Please design the board that traps a syringe's flange from the plunger side, on a small hand-worked lift. It stands on the base and helps to keep the syringe from tipping.

From the table, the base's top is at 14 mm and the syringe's axis at 35.5 mm. The base is 10 mm thick and 87 mm wide, with 3.8 mm holes at 23 mm either side of the centre line and 5 mm from the flange, on the plunger's side, through which 30 mm screws come up.

The flange is 53 mm wide and 35 mm high. Beyond it stands another board, with 3.8 mm holes 29.5 mm either side of the axis for 3.5 mm screws that draw the two together. The plunger's thumb disc, 32.5 mm across, must pass through your part during assembly.

When the plunger is drawn back, the flange presses on this board with up to 62 N. Yearly need: 5,000.

The thumb disc decides the opening. At 33.5 mm it lets the disc through with 0.5 mm all round, yet the flange's ears still bear on nearly 10 mm of wood at each side.

The board is 10 mm plywood, laser-cut to an arch 84 mm wide with a crown of 37 mm radius. Its foot is plain and stands flat on the base.

Screws do all the holding here, so every screw hole is a drilled 2.5 mm pilot. Two go through the face at ±29.5 mm, outside the flange. Two rise from the foot at ±23 mm in the middle of the thickness, 21 mm deep, because a 30 mm screw comes 20 mm out of the base. They pass the large opening with 5 mm of wood between, and miss the face pilots by 4 mm.

CAD program (CadQuery, mm):

```python
"""Inner arch, drawn lying flat: x runs across from the centre line, y is the height above the table and z the thickness."""

import math
import cadquery as cq

PLY = 10
HOOK_H = 4
PILOT_D = 2.5  # drilled, as the laser cuts no hole under 0.7 of the board's thickness
NICK_R = 0.5  # the nick in an edge at which a board parts from its sheet
LONG_SCREW_L = 30
DEEP_PILOT = LONG_SCREW_L - PLY + 1  # for a long screw
BASE_TOP = HOOK_H + PLY
ARCH_R, ARCH_CENTRE_Z, INNER_ARCH_W = 37, 25, 84
ARCH_HOLE_D = 33.5
ARCH_CLAMP_PITCH = 59
ARCH_TIE_PITCH = 46  # two screws from below keep the syringe's thrust from tipping this board and the one beyond the flange
INNER_ARCH_NICK_Z = 32
RAM_Z = 35.5


def polar(length, angle):
    return cq.Vector(length * math.cos(math.radians(angle)), length * math.sin(math.radians(angle)))


def tangent(centre, radius, point, hand):
    """Where a line from the point touches the circle; hand 1 lies anticlockwise of the point."""
    way = cq.Vector(point) - cq.Vector(centre)
    return cq.Vector(centre) + polar(radius, math.degrees(math.atan2(way.y, way.x) + hand * math.acos(radius / way.Length)))


def arch_crown(width, screw_hole, nick_z):
    """The board's face: crown, opening for the thumb disc, two screw holes and two nicks."""
    flank = tangent((0, ARCH_CENTRE_Z), ARCH_R, (width / 2, BASE_TOP), 1)
    nick_y = width / 2 + (flank.x - width / 2) * (nick_z - BASE_TOP) / (flank.y - BASE_TOP)
    return (
        cq.Sketch()
        .segment((-flank.x, flank.y), (-width / 2, BASE_TOP))
        .segment((-width / 2, BASE_TOP), (width / 2, BASE_TOP))
        .segment((width / 2, BASE_TOP), (flank.x, flank.y))
        .arc((flank.x, flank.y), (0.0, ARCH_CENTRE_Z + ARCH_R), (-flank.x, flank.y))
        .assemble()
        .push([(0, RAM_Z)])
        .circle(ARCH_HOLE_D / 2, mode="s")
        .reset()
        .push([(-ARCH_CLAMP_PITCH / 2, RAM_Z), (ARCH_CLAMP_PITCH / 2, RAM_Z)])
        .circle(screw_hole / 2, mode="s")
        .reset()
        .push([(-nick_y, nick_z), (nick_y, nick_z)])
        .circle(NICK_R, mode="s")
        .reset()
    )


crown = arch_crown(INNER_ARCH_W, PILOT_D, INNER_ARCH_NICK_Z)
arch = cq.Workplane("XY").placeSketch(crown).extrude(PLY)

# Drilled pilots for the two screws from below
pilots = (
    cq.Workplane("XZ", origin=(0, BASE_TOP, PLY / 2))
    .rarray(ARCH_TIE_PITCH, 1, 2, 1)
    .circle(PILOT_D / 2)
    .extrude(-DEEP_PILOT)
)

result = arch.cut(pilots)
```
